The protective earth of a busbar length plugs into the next length through a flat tip at each end, 40,000 tips a year. From the joint centre, the tip starts at 24 mm, sprung contacts grip it at 40 mm, in a housing that ends at 51 mm and has a mouth 76 mm wide, an M6 bonding screw, at one end of the length only, comes down into it at 67.5 mm, 12 mm off the midline, and an aluminium earth bar 84 mm wide and 3 mm thick begins at 80 mm. A 1 mm steel casing tongue lies on its upper face and is gripped with it; these contacts cannot be opened, wait about 3.2 mm apart, press 280 N on each side and must be entered by hand, and the conductor should keep half of a phase's 450 mm².

These contacts grip during entry, so the nose matters most. The lower face rises over 12 mm to leave 1.5 mm at the tip. With the 1 mm tongue that makes 2.5 mm, which slips between contacts 3.2 mm apart and then spreads them at about 7 degrees. The upper face stays flat against the tongue. The bevel ends at 36 mm, 4 mm before the contacts' resting place.

The blade is copper, sawn from bevelled strip and silver-plated where it slides. It is 56 mm long, so the copper reaches 80 mm and the bonding screw at 67.5 mm clamps no aluminium, which would creep and loosen. An 8.7 mm drilled hole takes a pressed-in M6 nut. Both ends use the same drilled part, though only one gets a nut.

At 75 x 3 mm the section is 225 mm², exactly half a phase. Beside the hole a blade of that width would drop to 66.3 x 3 = 199 mm², or 44%, which misses the target over that short length, by 26 mm². So the blade widens to 84 mm, the earth bar's width, from 60 to 80 mm from the joint centre: beside the hole that leaves (84 - 8.7) x 3 = 226 mm². The strip is sawn at 84 mm and the front 36 mm milled back to 75 mm, to enter the contacts' mouth. The shoulders stay 9 mm clear of the contacts' housing, which ends at 51 mm.

CAD program (FreeCAD, mm):

```python
"""Earth blade. Long enough to carry the bonding nut, so that no aluminium lies in a bolted joint.

x runs from the tip, 24 mm from the joint centre, toward the earth bar; y runs up from the lower face, z across from the midline.
"""

import FreeCAD as App
import Part
from FreeCAD import Vector

LENGTH = 1200  # of the busbar length, between joint centres
TIP_X = 24
NUT_HOLE = 8.7
BAR_W = 75
EARTH_W = 84
LAND = 1.5
EARTH_T = 3
EARTH_X = 80
SHOULDER_X = 60  # from here on the blade is as wide as the earth bar, to make up for the nut's hole
EARTH_BEVEL = 12
EARTH_BLADE_L = EARTH_X - TIP_X
EARTH_BLADE_SECTION = [(0, EARTH_T - LAND), (EARTH_BEVEL, 0), (EARTH_BLADE_L, 0), (EARTH_BLADE_L, EARTH_T), (0, EARTH_T)]
STUD_X = LENGTH - 67.5
BOND_Y = 12


def blade(section):
    points = [Vector(x, y, -EARTH_W / 2) for x, y in section]
    profile = Part.Face(Part.makePolygon(points + points[:1]))
    return profile.extrude(Vector(0, 0, EARTH_W))


tip = blade(EARTH_BLADE_SECTION)
for z in (-EARTH_W / 2, BAR_W / 2):  # the front is milled back to enter the contacts' mouth
    side = Part.makeBox(SHOULDER_X - TIP_X + 1, EARTH_T + 2, (EARTH_W - BAR_W) / 2, Vector(-1, -1, z))
    tip = tip.cut(side)
hole = Part.makeCylinder(
    NUT_HOLE / 2, EARTH_T + 2, Vector(LENGTH - STUD_X - TIP_X, -1, BOND_Y), Vector(0, 1, 0)
)
tip = tip.cut(hole)

result = tip
Part.show(result)
```
